The control electronics of a mobile robot, about 3 kg in all, need an upright mounting plate inside the body. There will be 200 a year.

Measure x along the robot from its middle, positive to the right as seen from outside, z from the floor, and depth outward from the face of a frame tube. That face spans z 560 to 600 and has M5 threads at x ±300, z 580. The platform below is at z 320, with M5 threads at x ±250, depth 44.5. The same screws hold a cable duct there, 79 mm wide and 640 mm long.

To be mounted on the outward side:
- computer: M4 at x −262, z 409 and 550
- router: M4 at x −139, z 409 and 530
- top-hat rail: M4 at x −68 and 152, z 462
- circuit board: four press-in standoffs, 4.2 mm, at x 185 and 315, z 450 and 530

Depth is free to 100 mm. The robot vibrates, and the air is dry.

The plate is held at the top by the tube and at the bottom by the platform, so one L-shaped sheet does the job. Its upright rises from z 320 to 595. Its foot runs outward under the cable duct, to a depth of 87 mm, and shares the duct's screws.

For 3 kg, 2 mm sheet is enough when it is held along both edges. It is 690 mm long, which takes in the outer screws at x ±300 and the whole duct.

Two millimetres gives an M4 screw fewer than three threads, too few under vibration. So the six unit and rail positions get 5.4 mm holes for clinch nuts. The standoffs press into 4.2 mm holes.

I use galvanised DX51D, laser cut and bent once. In dry air it needs no coat afterwards, which saves a step and keeps paint out of the nuts' seats.

CAD program (build123d, mm):

```python
"""Control plate. x is the brief's x, y is the height from the floor (the brief's z), and z runs outward from the upright's outward face, which lies at depth 2."""

from build123d import *

CLEAR = {3: 3.4, 4: 4.5, 5: 5.5, 6: 6.6, 8: 9, 10: 11, 12: 13.5}  # ISO 273 clearance holes
CLINCH_NUTS = {4: (5.4, 7.9), 5: (6.4, 8.7)}  # hole and body, for sheet
PLATFORM_Z, PLATFORM_T = 310, 10
BODY_Z = PLATFORM_Z + PLATFORM_T
TUBE = 40
FRAME_Z = 600
PANEL_T, PANEL_HALF, PANEL_FOOT = 2, 345, 85
PANEL_SCREW_YS = (-300, 300)
DUCT_SCREW_YS = (-250, 250)
UNIT_Z, EAR, PLUG = 428, 14, 12  # lower edge of the units, their screw ears, the length of a plug
BOARD = (140, 90)
BOARD_AT = (250, 490)
BOARD_HOLES = [(x * (BOARD[0] / 2 - 5), y * (BOARD[1] / 2 - 5)) for x in (-1, 1) for y in (-1, 1)]
AMPLIFIER_PLUGS = ["48 V", "24 V out", "STO out", "CAN out", "motor", "brake", "encoder", "speed", "24 V", "STO", "CAN"]
POWER_UNITS = {
    "Fuse": (-320, 44, 100, 36, ["in", "out"]),
    "Contactor": (-255, 76, 80, 66, ["in", "charge", "tap", "coil", "out"]),
    "Control fuse": (-197, 30, 80, 36, ["in", "out"]),
    "Busbar block": (-122, 104, 60, 48, ["minus", "charge", "converter", "left", "right", "deck", "plus"]),
    "Deck driver": (-18, 90, 115, 56, ["motor", "brake", "encoder", "48 V", "24 V", "STO", "CAN"]),
    "Left amplifier": (92, 100, 115, 56, AMPLIFIER_PLUGS),
    "Right amplifier": (205, 100, 115, 56, AMPLIFIER_PLUGS),
    "Converter": (303, 70, 115, 44, ["plus", "minus", "24 V"]),
}
CONTROL_UNITS = {
    "Computer": (-262, 146, 115, 60, ["button", "drives", "24 V", "LAN", "left link", "right link", "safety", "battery", "board"]),
    "Router": (-139, 90, 95, 36, ["screen", "front", "LAN", "24 V", "rear", "antenna"]),
    "Terminals": (-46, 72, 60, 52, ["in", "screen", "drives", "computer", "router", "safety", "board", "brakes", "release", "socket"]),
    "Brake relay": (21, 45, 100, 56, ["right", "left", "coil", "right in", "left in", "release"]),
    "Safety controller": (110, 116, 105, 78, ["front stop", "front scanner", "wheel STO", "deck STO", "coil", "rear scanner", "rear stop", "right speed", "left speed", "computer", "24 V",
                                              "left dock", "release", "reset", "right dock", "left stop", "right stop", "left stop in", "right stop in", "left up", "right up", "brakes", "charge"]),
}
RAILED = ("Terminals", "Brake relay", "Safety controller")  # these clip on an EN 60715 rail, 35 x 7.5
DIN_RAIL = (-88, 172)
DIN_Z = 462
DIN_SCREWS = [(DIN_RAIL[0] + 20, DIN_Z), (DIN_RAIL[1] - 20, DIN_Z)]
CUT = Mode.SUBTRACT
Z = Vector(0, 0, 1)


def outline(points):
    """A closed outline through (x, y) or (x, y, corner radius)."""
    with BuildSketch(mode=Mode.PRIVATE) as sketch:
        with BuildLine():
            Polyline(*[p[:2] for p in points], close=True)
        make_face()
        for x, y, r in (p for p in points if len(p) == 3):
            fillet(sketch.vertices().sort_by_distance((x, y, 0))[0], r)
    return sketch.sketch


def discs(d, points=((0, 0),)):
    with BuildSketch(mode=Mode.PRIVATE) as sketch:
        with Locations(*points):
            Circle(d / 2)
    return sketch.sketch


def folded(points, t, r=None):
    """The section of a bent sheet: one face follows the points, the metal lies to their left, r is the inside radius."""
    r = r or t
    ways = [(Vector(b) - Vector(a)).normalized() for a, b in zip(points, points[1:])]
    near, far = [], []
    for p, a, b in zip(points, [ways[0], *ways], [*ways, ways[-1]]):
        q = Vector(p) + Z.cross(a + b) * (t / (1 + a.dot(b)))
        turn = a.cross(b).Z
        radii = ((), ()) if abs(turn) < 1e-9 else ((r + t,), (r,)) if turn > 0 else ((r,), (r + t,))
        near.append((*p, *radii[0]))
        far.append((q.X, q.Y, *radii[1]))
    return outline(near + far[::-1])


def along(axis, sketch, start, end, mode=Mode.ADD):
    """Extrudes a sketch between two places on an axis. It is drawn in (y, z) for X, (x, z) for Y, (x, y) for Z, or on a plane."""
    plane = axis if isinstance(axis, Plane) else {"X": Plane.YZ, "Y": Plane.XZ, "Z": Plane.XY}[axis]
    if isinstance(axis, str) and axis == "Y":
        start, end = -start, -end
    extrude(plane.offset(start) * sketch, amount=end - start, dir=plane.z_dir, mode=mode)


UNITS = POWER_UNITS | CONTROL_UNITS


def unit_screws(name):
    """A unit's two ears, in its own frame: x along the plate, y up from its lower edge, z out of the plate."""
    return [] if name in RAILED else [(0, -PLUG - EAR / 2), (0, UNITS[name][2] + EAR / 2)]


def panel_screws(units):
    return [(units[name][0] + x, UNIT_Z + y) for name in units for x, y in unit_screws(name)]


def panel(units, more=()):
    with BuildPart(mode=Mode.PRIVATE) as part:
        along("X", folded([(BODY_Z, PANEL_FOOT), (BODY_Z, -PANEL_T), (FRAME_Z - 5, -PANEL_T)], PANEL_T), -PANEL_HALF, PANEL_HALF)
        along("Z", discs(CLINCH_NUTS[4][0], [*panel_screws(units), *more]) + discs(CLEAR[5], [(y, FRAME_Z - TUBE / 2) for y in PANEL_SCREW_YS]), -PANEL_T, 0, CUT)
        along("Y", discs(CLEAR[5], [(y, PANEL_FOOT / 2) for y in DUCT_SCREW_YS]), BODY_Z, BODY_Z + PANEL_T, CUT)
    return part.part


with BuildPart() as part:
    add(panel(CONTROL_UNITS, DIN_SCREWS))
    along("Z", Pos(*BOARD_AT) * discs(4.2, BOARD_HOLES), -PANEL_T, 0, CUT)

result = part.part
```
